Our vacuum pump takes in a little air through a hand valve, to carry water vapour out. The valve stands upright in front of the pump, while the port it feeds is horizontal. I need the piece that joins the two.

Measure from the port's face, along the port's axis. The port's boss is 36 mm in diameter. A hollow bolt with a 16 mm shank runs through your part into the port. Its collar, also 36 mm in diameter, bears at 65 mm. A copper washer, 24 mm wide and 1 mm thick, seals each end. Between 43 and 55 mm the shank is waisted to 13 mm, and there it takes in the air.

The valve's axis crosses the bolt's at 49 mm. Its M12 × 1 stem reaches down to 10 mm above the bolt's axis. Its shoulder, 28 mm in diameter, sits at 22 mm on another 1 mm copper washer.

Pressure inside lies between vacuum and about 1 bar. The base ends 98 mm out from the port. Quantity: 500 a year.

Air has to turn from a vertical stem into a horizontal bolt, through joints that hold vacuum. A barrel round the bolt with a boss on its upper side does that.

I cast it in iron. Barrel and boss come as one piece, and only the two ends, the bore and the valve's threaded seat need cutting.

The barrel is 63 mm long, which fills the 65 mm under the bolt's collar once two 1 mm washers are in. At 36 mm diameter it runs flush with port boss and collar. The 16.2 mm bore guides the bolt's shank with 0.1 mm all round, and leaves a 1.6 mm gap round the waist for the air.

The boss sits 48 mm from the inner end, which with one washer puts the valve at 49 mm. It stands only 3 mm proud of the barrel, enough to face a flat seat for the washer. Below that seat there are about 13 mm of metal down to the bore, so the stem's thread is held over its whole length.

The model, in build123d:

```python
"""Ballast banjo. z = 0 is its inner end, 1 mm out from the port's face; z runs away from the port, and y up to the valve."""

from math import cos, radians, sin
from build123d import *

WASHER_T = 1
BALLAST_Y = -269
BALLAST_BOSS_Y = -220
BALLAST_AT = BALLAST_BOSS_Y - BALLAST_Y
BANJO_D, BANJO_L, BANJO_FLAT = 36, 63, 21
BANJO_BORE = 16.2
HOUSING_NECK_D = 28
HOUSING_THREAD = (12, 1, 10, BANJO_FLAT + WASHER_T)
CUT = Mode.SUBTRACT


def polar(r, angle, centre=(0, 0)):
    return centre[0] + r * cos(radians(angle)), centre[1] + r * sin(radians(angle))


def radial(angle, z=0, centre=(0, 0)):
    """A plane through a piece's axis that looks outward at that angle."""
    return Plane((*centre, z), x_dir=(0, 0, 1), z_dir=(*polar(1, angle), 0))


BANJO_PORT = radial(90, BALLAST_AT - WASHER_T)


def outline(corners):
    """A polygon; a third number rounds its corner."""
    clockwise = sum(a[0] * b[1] - a[1] * b[0] for a, b in zip(corners, corners[1:] + corners[:1])) < 0
    with BuildSketch() as sketch:
        Polygon(*[c[:2] for c in (corners[::-1] if clockwise else corners)], align=None)
        for corner in corners:
            if len(corner) == 3:
                fillet(sketch.vertices().sort_by_distance((*corner[:2], 0))[0], corner[2])
    return sketch.sketch


def prism(shape, z0, z1, on=Plane.XY, mode=Mode.ADD, taper=0):
    extrude(on.offset(z0) * shape, abs(z1 - z0), dir=on.z_dir * (1 if z1 > z0 else -1), taper=taper, mode=mode)


def rod(d, z0, z1, at=((0, 0),), on=Plane.XY, mode=Mode.ADD):
    with BuildSketch() as sketch:
        with Locations(*at):
            Circle(d / 2)
    prism(sketch.sketch, z0, z1, on, mode)


def drill(d, z0, z1, at=((0, 0),), on=Plane.XY):
    rod(d, z0, z1, at, on, CUT)


def turned(profile, on=Plane.XY, mode=Mode.ADD):
    """A profile of (radius, height) revolved about the plane's normal."""
    revolve(on * (Plane.XZ * outline(profile)), Axis(on.origin, on.z_dir), mode=mode)


def banjo_casting():
    """A barrel with a boss for the housing blended into its upper side; it has stock at both ends."""
    neck = HOUSING_NECK_D / 2
    with BuildPart() as banjo:
        rod(BANJO_D, -2, BANJO_L + 2)
        turned([(0, 0), (neck + 0.6, 0), (neck, BANJO_FLAT), (0, BANJO_FLAT)], BANJO_PORT)
        fillet(banjo.edges(Select.NEW), 2)
    return banjo.part


with BuildPart() as banjo:
    add(banjo_casting())
    rod(2 * BANJO_D, 0, BANJO_L, mode=Mode.INTERSECT)
    drill(BANJO_BORE, 0, BANJO_L)
    drill(HOUSING_THREAD[0], 0, BANJO_FLAT, on=BANJO_PORT)

result = banjo.part
```
